- Closes the top of a drone's hub, ties six arm roots together and carries the batteries. 100 a year.
- Datum: hub centre on the underside; x across, y rearward.
- Arm roots: faces 70 wide at (±213, 0) and (±163.5, ±154.8), looking out at 0° and 65° to x. Each has four M4 threads, 8 and 22 inward, ±25 across, and pushes in plane with 2.2 kN.
- M3 pillars: (±64, ±155), (±185, ±70), (±105, ±85). The last four hold the tray with 14.4 kg of packs.
- Six 2 mm walls join the root faces' ends and rise 0.7 above the datum.
- Rain cover: sides facing 0, 15.5, 65 and 90°, at 226, 226, 209 and 169; its seal reaches 1.5 further out.
- Battery sockets, 36 × 18: x ±28 and ±93, y 136; screws ±22.5 in x.
- 3 mm rivets: (±86, −158), (±108, −158), (±147.5, 0 and ±60).
- Tools must reach the 140 × 100 power board below the centre.

The plate works mostly in its own plane, so a flat 3 mm sheet is enough. It is phenolic laminate on the parts list, ordered as carbon-epoxy twill sheet of at least 70 GPa and 500 MPa. Routing makes the outline, holes and grooves from one side without a mould.

The outline follows the cover's rim 3.2 mm further out, so the whole seal has a seat. Grooves 2.4 wide and 1 deep locate the walls and leave 2 mm of sheet above them.

Two windows of 170 × 80 give access to the power board. A 20 mm bridge stays between them. At the weakest cut, through both windows and a socket, about 4.1 kN from the arms on one side crosses 495 mm², which is 8 MPa.

The socket openings have 0.5 mm of room all round. M4 holes are 4.5 and M3 holes 3.4, so 24 root screws and 12 pillars line up without reaming.

CAD program (build123d, mm):

```python
"""Upper plate."""

from functools import cache
from math import cos, radians, sin
from build123d import *

Z = Vector(0, 0, 1)
SIDES = (-1, 1)
CLEAR = {2.5: 2.9, 3: 3.4, 4: 4.5, 5: 5.3}
WHEELBASE, ARM_Z = 1900, 720
ARM_RAKE = 25  # the corner arms against the fore-and-aft line
ARM_HEADINGS = (0, 90 - ARM_RAKE, 90 + ARM_RAKE, 180, 270 - ARM_RAKE, 270 + ARM_RAKE)
ARM_REACH = 737
PLATE_T = 3
WALL_T = 2
GROOVE_W = 2.4
GROOVE_DEPTH = 1
ROOT_FACE_W = 70
ROOT_SCREWS = [(x, y) for x in (-8, -22) for y in (-25, 25)]
RIM_SPACERS = [(a * x, b * y) for x, y in ((64, 155), (185, 70)) for a in SIDES for b in SIDES]
TRAY_SPACERS = [(a * 105, b * 85) for a in SIDES for b in SIDES]
SOCKETS = [(x, 136) for x in (-93, -28, 28, 93)]
SOCKET_BODY = (36, 18)
SOCKET_SCREW = 22.5
CANOPY_SIDES = [(0, (226, 221, 194)), (15.5, (226, 220, 196)), (90 - ARM_RAKE, (209, 202, 175)), (90, (169, 164, 139))]
CANOPY_HINGE_X = 97
LEAF_RIVET = 11
DECK_RIVET_Y = -158
PACK = (65, 212, 118)
PACK_PITCH = 66
TRAY_PAD_T = 4
STOP_X = (3 * PACK_PITCH + PACK[0]) / 2 + TRAY_PAD_T
STOP_RIVETS = [(x, 12) for x in (-60, 0, 60)]


def point(place, *xyz):
    return (place * Pos(*xyz)).position


def polar(radius, angle):
    return Vector(radius * cos(radians(angle)), radius * sin(radians(angle)))


ARMS = range(6)
MOUNTS = [Pos(polar(WHEELBASE / 2, 60 * k) + Z * ARM_Z) * Rot(0, 0, ARM_HEADINGS[k]) for k in ARMS]
ROOTS = [m * Pos(-ARM_REACH, 0, 0) for m in MOUNTS]
HUB_CORNERS = [point(r, 0, s * ROOT_FACE_W / 2, -ARM_Z) for r in ROOTS for s in SIDES]


def wall_line(start, end, trim_start, trim_end):
    """The two ends of a wall's middle line, between two corners of the hub."""
    a, b = HUB_CORNERS[start], HUB_CORNERS[end]
    run = (b - a).normalized()
    inward = Z.cross(run) * (WALL_T / 2 if Z.cross(run).dot(a) < 0 else -WALL_T / 2)
    return a + inward + run * trim_start, b + inward - run * trim_end


REAR_WALL, FRONT_WALL = wall_line(3, 4, 1.3, 1.3), wall_line(9, 10, 1.3, 1.3)
FLANK_WALLS = [wall_line(a, b, 0.8, 3.9) for a, b in ((1, 2), (6, 5), (7, 8), (0, 11))]


def holes(points, d):
    """Through holes along Z."""
    with Locations(*points):
        Hole(d / 2, 2 * ARM_Z)


def outline(*corners):
    """A polygon; a third number rounds that corner."""
    with BuildSketch() as sketch:
        area = sum(a[0] * b[1] - a[1] * b[0] for a, b in zip(corners, corners[1:] + corners[:1]))
        Polygon(*[c[:2] for c in (corners if area > 0 else corners[::-1])], align=None)
        for radius in sorted({c[2] for c in corners if len(c) == 3}):
            spots = [Vector(c[:2]) for c in corners if c[2:] == (radius,)]
            fillet([v for v in sketch.vertices() if v.center() in spots], radius)
    return sketch.sketch


def rounded(width, height, radius, *centres):
    with BuildSketch() as sketch:
        with Locations(*(centres or [(0, 0)])):
            RectangleRounded(width, height, radius)
    return sketch.sketch


def along_z(sketch, z0, z1, mode=Mode.ADD):
    extrude(Plane.XY.offset(z0) * sketch, z1 - z0, dir=Z, mode=mode)


def canopy_plan(level, inset=0):
    """The canopy's outline at its rim (0), knee (1) or crown (2), moved inward by inset."""
    sides = {}
    for angle, distances in CANOPY_SIDES:
        for a in (angle, 180 - angle, 180 + angle, 360 - angle):
            sides[a % 360] = distances[level] - inset
    sides = sorted(sides.items())
    corners = []
    for (a, p), (b, q) in zip(sides, sides[1:] + sides[:1]):
        a, b = radians(a), radians(b)
        corners.append(((p * sin(b) - q * sin(a)) / sin(b - a), (q * cos(a) - p * cos(b)) / sin(b - a)))
    return corners


def plate_features(groove_z):
    """The grooves for the walls and the holes that both hub plates have."""
    with BuildSketch() as grooves:
        for a, b in (FRONT_WALL, REAR_WALL, *FLANK_WALLS):
            SlotCenterPoint((a + b) / 2, b, GROOVE_W)
    along_z(grooves.sketch, groove_z, groove_z + GROOVE_DEPTH, Mode.SUBTRACT)
    holes([point(root, x, y, -ARM_Z) for root in ROOTS for x, y in ROOT_SCREWS], CLEAR[4])
    holes(RIM_SPACERS + TRAY_SPACERS, CLEAR[3])


DECK_RIVETS = [(a * CANOPY_HINGE_X + s * LEAF_RIVET, DECK_RIVET_Y) for a in SIDES for s in SIDES]


@cache
def make_upper_plate():
    with BuildPart() as piece:
        along_z(outline(*[(*c, 6) for c in canopy_plan(0, -3.2)]), 0, PLATE_T)
        plate_features(0)
        along_z(rounded(170, 80, 12, (0, -50), (0, 50)), 0, PLATE_T, Mode.SUBTRACT)  # service windows
        along_z(rounded(SOCKET_BODY[0] + 1, SOCKET_BODY[1] + 1, 2.2, *SOCKETS), 0, PLATE_T, Mode.SUBTRACT)
        holes([(x + s * SOCKET_SCREW, y) for x, y in SOCKETS for s in SIDES], CLEAR[3])
        holes(DECK_RIVETS + [(s * (STOP_X + y), x) for s in SIDES for x, y in STOP_RIVETS], 3.1)
    return piece.part


result = make_upper_plate()
```
